- Drives an underwater vehicle from inside a duct, and must push about equally well in both directions.
- Datum: the axis of a drive pin across the shaft, 5 mm in diameter and 28 long. Forward is toward the shaft's end.
- Shaft: 13 mm in diameter from −7 to +39.5 mm, then M10 up to +56. An M10 lock nut, 16 across flats, with a 20 mm washer holds the propeller; a socket must reach it.
- A fixed seal housing, 52 mm across at its end, stops at −10.
- Duct: bore 182 mm, straight from +4 to +52 and flared beyond.
- Up to 12 N m at 1,800 rpm; 390 N of thrust either way.
- Sea water to 2,000 m.
- 72 a year.

Twisted blades round a hub, 72 a year: too few for a mould, and slow to mill. Printing in PA12 powder needs no tool and gives a tough part that doesn't corrode.

Seven blades of 170 mm pitch reach 178 mm across, 2 mm clear of the duct. Their section is the same at both edges, so reversing costs little. They thin from 8 mm inside the hub to 3 at the tip. A seventh of thrust and torque, acting 36 mm out from the hub, bends the root with roughly 17 MPa.

The hub is 52 mm across, like the seal housing, and starts 3 mm in front of it. A slot 5.3 mm wide in its rear face drops over the drive pin. At 12 N m the pin presses on the slot's sides with about 16 MPa. The slot's floor rests on the pin, and the nut clamps the hub against it. The nut sits in a 26 mm counterbore, wide enough for a socket.

The part in FreeCAD (millimetres):

```python
"""Propeller. z runs forward along the shaft; the drive pin's axis, the brief's datum, lies at z = -28."""

import math
import FreeCAD as App
import Part
from FreeCAD import Vector

PROP_R, BLADES, PROP_PITCH, HUB_R = 89, 7, 170, 26
PROP_SEAT = 13
DRIVE_PIN_Z = -28
PROP_NUT_Z = 12
Z = Vector(0, 0, 1)


def sink(d, depth, top):
    return Part.makeCylinder(d / 2, depth, Vector(0, 0, top - depth))


def half_section(points):
    """The section of a turned piece from (radius, z)."""
    corners = [Vector(r, 0, z) for r, z in points]
    return Part.Face(Part.makePolygon(corners + corners[:1]))


def blade_section(radius, chord, thick):
    angle = math.atan(PROP_PITCH / (2 * math.pi * radius))
    along = Vector(0, math.cos(angle), math.sin(angle))
    across = Vector(0, -math.sin(angle), math.cos(angle))

    def at(u, v):
        return Vector(radius, 0, -2) + along * u + across * v

    nose = 0.6
    return Part.Wire([
        Part.Arc(at(-chord / 2, nose), at(0, thick / 2), at(chord / 2, nose)).toShape(),
        Part.LineSegment(at(chord / 2, nose), at(chord / 2, -nose)).toShape(),
        Part.Arc(at(chord / 2, -nose), at(0, -thick / 2), at(-chord / 2, -nose)).toShape(),
        Part.LineSegment(at(-chord / 2, -nose), at(-chord / 2, nose)).toShape(),
    ])


sections = [blade_section(*row) for row in ((20, 28, 8), (42, 38, 6.5), (66, 54, 4.5), (PROP_R + 2, 66, 3))]
blade = Part.makeLoft(sections, True, False, False, 8)
blade = blade.common(Part.makeCylinder(PROP_R, 80, Vector(0, 0, -40))).removeSplitter()

hub = half_section([(0, -35), (HUB_R - 1, -35), (HUB_R, -34), (HUB_R, 18), (HUB_R - 3, 27), (HUB_R - 9, 33), (0, 33)])
propeller = hub.revolve(Vector(0, 0, 0), Z, 360)
blades = [blade.rotated(Vector(0, 0, 0), Z, i * 360 / BLADES) for i in range(BLADES)]
propeller = propeller.multiFuse(blades).removeSplitter()
propeller = propeller.cut(sink(PROP_SEAT + 0.3, 70, 34))
propeller = propeller.cut(sink(26, 34 - PROP_NUT_Z, 34))
# slot for the drive pin
propeller = propeller.cut(Part.makeBox(31, 5.3, 12, Vector(-31 / 2, -5.3 / 2, DRIVE_PIN_Z + 2.5 - 12)))

result = propeller.removeSplitter()
Part.show(result)
```
